- Job: tie together the free ends of two steel loops that form a forklift pocket on the side of a 1,320 kg robot arm.
- Each loop is a plate 50.8 thick, 160 × 124 outside, with a 109.2 × 73.2 window in its middle. The border is 25.4 wide all round.
- The loops stand in line, 335.2 apart from face to face. One short side of each is fixed to the robot.
- Two of these parts go into each pocket, at the loops' upper and lower outer corners.
- The fork's way through both windows must stay clear, and nothing may stand out past the loops' outline.
- Worst load: the truck brakes at 0.3 g and one loop takes it all, 3.9 kN along the pocket.
- Outdoor transport, knocks from fork tips.
- 1,200 a year.

Strength hardly matters here. If two rails pass on the whole 3.9 kN, each carries 1.95 kN over 25.4 × 25.4 = 645 mm², or 3 MPa. The loops also lean under that load and bend the rails. Even if the loops' fixed sides did nothing against leaning, 3.9 kN × 147 mm would be shared by four rail ends: 144 N m each, or 53 MPa on a section modulus of 2,731 mm³. That makes 56 MPa at most, a quarter of the 225 MPa at which S235 yields in this thickness. What sets the section is the loops' border.

A 25.4 square bar fills the corner of that border exactly. Its outer faces lie flush with the loops' outline, and it stays out of the line of the window. Its two inner sides land on the border, which leaves room there for weld fillets.

S235 welds readily and is sold as square bar, so the only work is sawing to 335.2, the gap between the loops. The bar itself needs no preheating, but the 50.8 thick loops draw the heat out of a small fillet and can leave it hard and cracked: warm them to about 100 °C round the joint before welding. The ends are square and meet the plates flat. There are no holes or bevels. A thinner bar would also carry the load, but a fork tip would bend it more easily.

The part in build123d (millimetres):

```python
"""Fork rail."""

from build123d import *

FORK_X = 193
FORK_LOOP = (160, 124, 50.8)
FORK_RAIL = 25.4
FORK_SPAN = 2 * FORK_X - FORK_LOOP[2]

with BuildPart() as rail:
    Box(FORK_SPAN, FORK_RAIL, FORK_RAIL)

result = rail.part
```
